A disc thyristor works only under a steady clamping force, here 24 kN, and this part passes that force from two M12 bolts, 50 mm either side of the stack's axis, to a pack of disc springs between them. The outermost spring bears on it with its 50 mm rim; a guide stem of 24.8 mm diameter stands 17.5 mm out of the tightened springs, or 15.8 mm before tightening, and must centre the part and stay within reach of a dial gauge from outside. Six stacks in each of 200 cabinets a year make 1,200 pieces.

The bar bends between its bolts, and it is weakest in the middle, where the stem passes. Each bolt pulls 12 kN. Half of the 50 mm rim presses on average 16 mm from the axis, so the lever is 34 mm. With a 25 mm hole in 60 x 15 mm, the section modulus is 35 x 15² / 6 = 1,312 mm3, and the stress 12,000 x 34 / 1,312 = 310 MPa. Plain structural steel yields at 235 MPa, so I take 42CrMo4, hardened to 44 HRC.

A bar of 16 mm would hide the stem before tightening. At 15 mm the stem shows by 0.8 mm before tightening and by 2.5 mm after, so a gauge can read the springs' travel and with it the force.

The 60 mm width supports the whole rim with 5 mm to spare at each side. The bar is 130 mm long, with 13.5 mm holes for the bolts. It is sawn from flat stock, drilled and then hardened.

The part in build123d (millimetres):

```python
"""Spring bar. The bolts are drawn in turn until a dial gauge on the bar shows the guide stem 1.66 further out: 24 kN, and 310 MPa in the bar."""

from build123d import *

STEM_HOLE = 25
CLAMP_L = 130
CLAMP_PITCH = 100
SPRING_W = 60
SPRING_T = 15
CLEAR = {3: 3.4, 4: 4.5, 5: 5.5, 6: 6.6, 8: 9, 10: 11, 12: 13.5, 16: 17.5}
UP = (Align.CENTER, Align.CENTER, Align.MIN)
CUT = Mode.SUBTRACT
BOTH = (-1, 1)


def boss(d, z0, z1, points=((0, 0),), mode=Mode.ADD):
    with Locations(*[(x, y, min(z0, z1)) for x, y in points]):
        Cylinder(d / 2, abs(z1 - z0), align=UP, mode=mode)


def clamp_bar(w, t, hole):
    Box(w, CLAMP_L, t, align=UP)
    boss(hole, 0, t, [(0, s * CLAMP_PITCH / 2) for s in BOTH], CUT)


with BuildPart() as bar:
    clamp_bar(SPRING_W, SPRING_T, CLEAR[12])
    Hole(STEM_HOLE / 2)

result = bar.part
```
